Each of an instrument's five slides needs a link that carries the lead screw's thrust, up to 400 N either way, from the bronze nut into the moving carriage; that makes 1,000 a year. The screw's axis runs 24 mm below the carriage's flat underside, which is 10 mm thick and has two M4 clearance holes 16 mm apart, square to the axis and centred over it; the nut has a 10.2 mm body 12 mm long and a 22 mm flange with M3 clearance holes on a 16 mm circle. A guide block lies 19 mm to one side of the axis, the base plate is 46 mm below the carriage, and the nut must be able to find its own centre on the screw.

A plain block of 6061, 28 mm wide, 12 mm thick and 37 mm high, does this job. It is milled, and its top face bolts flat against the carriage. The width backs the 22 mm flange fully and keeps 5 mm from the guide block; the foot ends 9 mm above the base plate.

The thrust acts 24 mm below the joint, so the bending there is 400 x 24 / (28 x 12² / 6) = 14 MPa. The block tips about its edge, 6 mm from the screws, which pulls each M4 with 400 x 24 / 6 / 2 = 800 N. Threads 12 mm deep carry that in aluminium.

The nut's bore is 10.5 mm, 0.3 mm over the nut's body. With the clearance in the flange's holes, the nut can centre itself on the screw before its two M3 screws are tightened. Their threads lie at the height of the axis, well below the ends of the M4 holes.

CAD program (OpenSCAD, mm):

```openscad
// Nut bracket. Origin: on the carriage's underside, at the middle of the guide block;
// the screw runs along y, at x = -35 and z = -24.

$fn = 96;

eps = 0.01;

PITCH = 0.7;  // M4

LEAD_X = -35;
LEAD_Z = -24;
NUT_T = 12;
NUT_SCREWS = [for (s = [-1, 1]) [LEAD_X + 8 * s, LEAD_Z]];
BRACKET_SCREWS = [for (s = [-1, 1]) [LEAD_X + 8 * s, 0]];

// Through holes along y, at [x, z] points
module rear_holes(points, d) {
    for (p = points)
        translate([p[0], 0, p[1]])
            rotate([90, 0, 0])
                cylinder(d = d, h = NUT_T + 2 * eps, center = true);
}

// Blind holes down from the top face, at [x, y] points
module holes(points, d, depth) {
    for (p = points)
        translate([p[0], p[1], -depth])
            cylinder(d = d, h = depth + eps);
}

module tapped(points, d, depth) {
    holes(points, d, depth);
    holes(points, d - PITCH, depth + 3 * PITCH);
}

module nut_bracket() {
    difference() {
        translate([LEAD_X - 14, -NUT_T / 2, LEAD_Z - 13])
            cube([28, NUT_T, 13 - LEAD_Z]);
        rear_holes([[LEAD_X, LEAD_Z]], 10.5);
        rear_holes(NUT_SCREWS, 3);
        tapped(BRACKET_SCREWS, 4, 12);
    }
}

nut_bracket();
```
